- Rear half of a built-up crank for a 38 x 30 mm two-stroke at 11,500 rpm. Distances run along the crank's axis from the cylinder's centre plane.
- Crank pin: 12.00 mm, pressed in 15 mm off the axis.
- The rod and its thrust washers fill 5.4 mm each side of the plane and need 0.1 mm of play there.
- Crankcase chamber: 26.5 mm radius, ending at 14.5 mm.
- Ball bearing 12 x 28 x 8: from 15 to 23 mm, pressed on. Allow 0.05 mm of end float.
- Lip seal for a 12 mm shaft: from 23.5 to 28.5 mm.
- A sensor magnet's holder presses into the tail with a 6.03 mm peg, 5 mm long.
- Three tungsten slugs, 10 x 8.5 mm, help to balance pin, rod and piston.
- Peak bearing load 2 kN; this end drives nothing.
- 60 a year.

Press fits need a tough web, while the seal and bearing need a hard journal. 42CrMo4 gives both: I turn and mill it, induction-harden only the journal, then grind it.

The web runs from 5.5 to 14 mm with a 24 mm radius, which clears the chamber by 0.5 mm endways and 2.5 mm round the rim. Its 8.5 mm thickness also matches the slugs. Beside the pin the web is cut down to 21 mm wide, so most of its weight lies opposite, with the three slugs. The pin's bore is 11.96 mm, for 0.04 mm of interference.

A shoulder at 14.95 mm sets the end float. The bearing seat is 12.006 mm and the seal's track 0.04 mm smaller, so the bearing slides over the track unmarked. At the shoulder, 2 kN x 4 mm bends the journal with 48 MPa. The tail has a 6 mm bore for the peg.

The model, in build123d:

```python
"""Rear crank."""

import math
from functools import cache
from build123d import *

def polar(radius, angle):
    return radius * math.cos(math.radians(angle)), radius * math.sin(math.radians(angle))


JOURNAL_R = 6.003
THROW = 15
MAIN_SEAT = 23
WEB_R = 24
WEB_IN = 5.5
WEB_OUT = 14
WEB_CUT = (10.5, 4, 3)
CRANK_PIN_D = 12
TAIL_END = 30
SLUG_D, SLUGS = 10, [polar(15.5, a) for a in (220, 270, 320)]  # tungsten slugs: they balance all that turns and 45 % of what slides
WEB_BORES, BORE_LEAD = [(CRANK_PIN_D - 0.04, [(0, THROW)]), (SLUG_D - 0.02, SLUGS)], 0.3  # the halves are pressed up in a jig and trued between centres
CRANK_SHOULDER = 14.95
TRACK_R = JOURNAL_R - 0.02
CRANK_ROOT = [(0, WEB_IN), (WEB_R, WEB_IN, 0.3), (WEB_R, WEB_OUT, 0.3), (8, WEB_OUT), (8, CRANK_SHOULDER), (JOURNAL_R, CRANK_SHOULDER), (JOURNAL_R, MAIN_SEAT), (TRACK_R, MAIN_SEAT + 0.4)]
REAR_CRANK = CRANK_ROOT + [(TRACK_R, TAIL_END, 0.8), (3, TAIL_END), (3, TAIL_END - 7), (0, TAIL_END - 7)]
UP, DOWN = (Align.CENTER, Align.CENTER, Align.MIN), (Align.CENTER, Align.CENTER, Align.MAX)


def chamfered(profile):
    """A turned profile's corner points, with its chamfers."""
    points = []
    for k, (r, z, *edge) in enumerate(profile):
        if not edge:
            points.append((r, z))
            continue
        for other in (profile[k - 1], profile[(k + 1) % len(profile)]):
            share = edge[0] / math.hypot(other[0] - r, other[1] - z)
            points.append((r + (other[0] - r) * share, z + (other[1] - z) * share))
    return points


def turn(profile, plane=Plane.XY, mode=Mode.ADD):
    """Revolves a profile about the plane's normal."""
    with BuildSketch(Plane(plane.origin, plane.x_dir, -plane.y_dir)) as section:
        Polygon(*chamfered(profile), align=None)
    revolve(section.sketch, Axis(plane.origin, plane.z_dir), mode=mode)


def rod(d, length, plane=Plane.XY, at=((0, 0),), mode=Mode.ADD):
    """Cylinders that stand on a plane; a negative length goes into it."""
    with Locations(*[plane * Pos(*p) for p in at]):
        Cylinder(d / 2, abs(length), align=UP if length > 0 else DOWN, mode=mode)


def drill(d, depth, plane, at=((0, 0),)):
    rod(d, -depth, plane, at, Mode.SUBTRACT)


def lead_in(d, size, plane, at=((0, 0),)):
    """Chamfers the mouths of holes in a plane."""
    with Locations(*[plane * Pos(*p) for p in at]):
        Cone(d / 2 - size, d / 2 + size, 2 * size, align=DOWN, mode=Mode.SUBTRACT)


def level(z):
    return Plane.XY.offset(z)


def under(z):
    """The plane at height z, looking down; x stays, y is mirrored."""
    return Plane((0, 0, z), (1, 0, 0), (0, 0, -1))


def crank_half(profile):
    turn(profile)
    half, floor, corner = WEB_CUT
    with BuildSketch(level(WEB_IN), mode=Mode.PRIVATE) as cuts:
        with Locations(*[(side * (half + WEB_R), floor + WEB_R) for side in (-1, 1)]):
            RectangleRounded(2 * WEB_R, 2 * WEB_R, corner)
    extrude(cuts.sketch, WEB_OUT - WEB_IN, mode=Mode.SUBTRACT)  # what stays is the counterweight
    for d, at in WEB_BORES:
        drill(d, WEB_OUT - WEB_IN, level(WEB_OUT), at)
        lead_in(d, BORE_LEAD, under(WEB_IN), [(x, -y) for x, y in at])


@cache
def make_rear_crank():
    with BuildPart() as crank:
        crank_half(REAR_CRANK)
    return crank.part


result = make_rear_crank()
```
